A flashing lamp on top of a 324 mm underwater hull must be seen at night from all round, and needs a cover that protects it from ropes and knocks. The lamp is 20 mm across at its foot and ends 16 mm above the hull. Along the hull, an M4 blind thread about 7 mm deep lies 49 mm to each side of the lamp's axis, and a rail runs past with its near edge 32 mm from the centre line. The cover goes down to 300 m; one is needed per vehicle, six a year.

Light has to leave in every direction, so the whole cover is translucent. I print it in resin, which at six a year needs no mould and allows the curved underside that fits the hull.

The shape is half an ellipsoid, 124 mm long and 56 mm wide, so a rope slides over it. Its edge stays 28 mm from the centre line and passes the rail. It stands 24 mm above the hull.

A 28 mm bore takes the lamp, with 4 mm round its foot and 2 mm over its top. The roof is 6 mm thick at the crown but only about 2 mm at the bore's upper edge, which is where a hard knock would break it. There is no seal on the hull: water is meant to get in, so that the pressure is the same on both sides. It comes through a groove 3 mm wide and 2 mm deep, which runs straight across the underside from one long side to the other through the bore. Without it the underside would lie on the hull all round the bore, and water could only seep under it. If that seat closed, 300 m of sea would put 3 MPa, about 1.9 kN, on the roof over the bore.

The two M4 heads sit in 8 mm wells, 6.5 mm above the hull and below the surface, where nothing catches on them.

CAD program (OpenSCAD, mm):

```openscad
// Strobe dome. Of translucent resin; the lamp stands in its bore. x runs along the hull from the lamp's axis; z counts up from the hull's axis, 162 below the top of the hull.

$fn = 128;

HULL_R = 162;
PORT_SPOT_D = 24;
COVER_T = 6.5;
HEAD_WELL = 8;
DOME = [124, 56, 24];
DOME_SCREWS = [-49, 49];
FLOOD_GROOVE = [3, 2];  // width and depth; lets the sea into the bore, so that no pressure rests on the roof
CLEARANCE = 4.5;  // M4
eps = 0.01;

length = DOME[0];
width = DOME[1];
height = DOME[2];

module ellipsoid() {
    rotate([0, 90, 0])
        rotate_extrude()
            intersection() {
                scale([width / 2, length / 2]) circle(1);
                translate([0, -length]) square([width, 2 * length]);
            }
}

module hull_cylinder(r = HULL_R, h = 1000) {
    rotate([0, 90, 0]) cylinder(r = r, h = h, center = true, $fn = 720);
}

// M4 holes whose heads bear at the height seat.
module screw_wells(xs, seat) {
    for (x = xs)
        translate([x, 0, seat]) {
            translate([0, 0, -100]) cylinder(d = CLEARANCE, h = 100 + eps);
            cylinder(d = HEAD_WELL, h = 200);
        }
}

difference() {
    translate([0, 0, HULL_R - 4]) ellipsoid();
    hull_cylinder();
    hull_cylinder(HULL_R + FLOOD_GROOVE[1], FLOOD_GROOVE[0]);  // the groove, across the underside
    cylinder(r = PORT_SPOT_D / 2 + 2, h = HULL_R + height - 6);
    screw_wells(DOME_SCREWS, HULL_R + COVER_T);
}
```
